This is the front of a laboratory instrument's console: the sloping face that carries keypad and display.

Take the console's left side, its front and the bench as datums. The console is 184 mm wide, with a side wall at each edge. Below, a dark skirt ends at 103 mm height, flush with the front. From 112 mm the face leans back 37° from the vertical, up to the console's flat top at 221 mm. A removable lid starts 96.5 mm behind the front and needs a neat edge to meet.

The keypad is a film of 95 x 97 mm with 5.5 mm corners, centred across the width and 70 mm up the slope from its lower edge. It lies on a steel plate fixed behind the face, which takes the finger pressure. The face gets wiped with solvent. 300 consoles a year.

One folded sheet covers the front lip, the slope and the start of the top, so no joint crosses the face that the user wipes. I use 1.5 mm DC01, laser cut and bent twice with 3 mm inside radii.

The front lip runs from 112 down to 103 mm and meets the skirt. The upper flange is about 14 mm deep and ends 96 mm behind the front, which leaves a 0.5 mm gap to the lid. Both flanges also stiffen the long edges of the slope.

The window is 96 x 98 mm with 6 mm corners, half a millimetre larger than the film all round. The film lies in it on the plate behind, with its edges below the surface, where a cloth cannot lift them.

The sheet has no screw holes. The side walls and the keypad's plate are welded to it from inside, and the whole cover is then powder coated.

The model, in build123d:

```python
"""Slope cover. x = 0 is the console's left side and z = 0 the bench; y points to the rear, and y = 0 lies 196 mm behind the front."""

import math
from build123d import *

X, Y, Z = Vector(1, 0, 0), Vector(0, 1, 0), Vector(0, 0, 1)
CUT = Mode.SUBTRACT


def polar(r, degrees):
    return r * math.cos(math.radians(degrees)), r * math.sin(math.radians(degrees))


SHEET = 1.5
CONSOLE_W = 184
FRONT = -196
CONSOLE_TOP = 221
SKIRT_TOP = 103
SLOPE = 37
SLOPE_Z = 112
SLOPE_R = 3
RECESS_Y = -100
SLOPE_TOP_Y = FRONT + (CONSOLE_TOP - SLOPE_Z) * math.tan(math.radians(SLOPE))
KEYPAD = Plane((CONSOLE_W / 2, FRONT, SLOPE_Z), x_dir=X, z_dir=(0, *polar(1, 180 - SLOPE)))
KEYPAD_W = 96
KEYPAD_H = 98
KEYPAD_R = 6
KEYPAD_S = 70


def prism(face, way, start, end, mode=Mode.ADD):
    """Extrudes a sketch between two places along X (drawn in y, z), Y (in x, z) or Z (in x, y)."""
    plane = Plane.YZ if way == X else Plane.XZ if way == Y else Plane.XY
    extrude(Pos(way * start) * (plane * face), end - start, dir=way, mode=mode)


def rounded_path(points):
    """Lines through (u, v) or (u, v, radius), with an arc at each corner that has a radius."""
    spots = [Vector(p[0], p[1]) for p in points]
    edges, last = [], spots[0]
    for before, here, after, point in zip(spots, spots[1:], spots[2:], points[1:]):
        radius = point[2] if len(point) > 2 else 0
        a, b = (before - here).normalized(), (after - here).normalized()
        half = math.acos(max(-1, min(1, a.dot(b)))) / 2
        start, end = (here + way * (radius / math.tan(half)) for way in (a, b))
        if (start - last).length > 1e-6:
            edges.append(Edge.make_line(last, start))
        if radius:
            edges.append(Edge.make_three_point_arc(start, here + (a + b).normalized() * (radius / math.sin(half) - radius), end))
        last = end
    return edges + ([Edge.make_line(last, spots[-1])] if (spots[-1] - last).length > 1e-6 else [])


def outline(*points):
    """A closed sketch through corners (u, v) or (u, v, radius)."""
    middle = ((points[0][0] + points[-1][0]) / 2, (points[0][1] + points[-1][1]) / 2)
    return Face(Wire(rounded_path([middle, *points, middle]))).clean()


def folded(t, *points):
    """The section of a folded sheet: one face runs through the points and the metal lies to its left. A third number is a bend's inside radius (else t)."""
    spots = [Vector(p[0], p[1]) for p in points]
    left = [Z.cross((b - a).normalized()) for a, b in zip(spots, spots[1:])]
    near, far = [points[0]], [tuple(spots[0] + left[0] * t)[:2]]
    for spot, point, a, b in zip(spots[1:], points[1:], left, left[1:]):
        r, turns_left = point[2] if len(point) > 2 else t, a.cross(b).Z > 0
        other = spot + (a + b) * (t / (1 + a.dot(b)))
        near.append((spot.X, spot.Y, r + t * turns_left))
        far.append((other.X, other.Y, r + t * (not turns_left)))
    return outline(*near, points[-1], tuple(spots[-1] + left[-1] * t)[:2], *far[::-1])


with BuildPart() as piece:
    prism(folded(SHEET, (RECESS_Y, CONSOLE_TOP), (SLOPE_TOP_Y, CONSOLE_TOP, SLOPE_R), (FRONT, SLOPE_Z, SLOPE_R), (FRONT, SKIRT_TOP)), X, 0, CONSOLE_W)
    with BuildSketch(KEYPAD):
        with Locations((0, KEYPAD_S)):
            RectangleRounded(KEYPAD_W, KEYPAD_H, KEYPAD_R)
    extrude(amount=-SHEET, mode=CUT)

result = piece.part
```
